A valve spool must stay captive in a hollow spindle while oil at 315 bar tries to pull it out with 2.2 kN. This ring holds it. The spindle's bore is 11 mm, with a round-bottomed groove 12.1 mm across and 0.6 mm in radius, centred 7 mm inside the mouth.

The ring is fitted last: it slips over the spool's 9.5 mm land and goes along an 8 mm neck through the bore to the groove. The spool then moves forward 10 mm, so that a 10 mm cylinder fills the ring and a rounded seat, also 0.6 mm in radius, rests on it. Yearly need: 10,000.

The ring has to shrink to pass the bore and then open by itself, which calls for spring steel. Round 1 mm wire beds in both rounded seats and has no edge to cut into them. It is coiled, cut and tumbled.

Seated, the ring is 12.05 mm outside and 10.05 inside, so 0.025 mm remains on each side between groove and cylinder, and it can't close under load. It covers 320 degrees. Its centre line is 30.9 mm long; squeezed to 11 mm outside, the full circle is 31.4 mm, so the ends just stay apart. The inside is then 9 mm and clears the neck.

Shear across the wire is 2,233 N / (30.9 x 1 mm) = 72 MPa. Closing strains the wire by about 1%, so it takes a slight set; coiling it about 0.3 mm over size should allow for this, and needs a trial.

CAD program (OpenSCAD, mm):

```openscad
// Wire ring.

$fn = 96;

RING_WIRE = 1;
RING_ARC = 320;
RING_GROOVE_D = 12.1;
KEEPER_D = 10;
RING_D = (RING_GROOVE_D + KEEPER_D) / 2;

module ring() {
    rotate_extrude(angle = RING_ARC)
        translate([RING_D / 2, 0])
            circle(d = RING_WIRE);
}

ring();
```
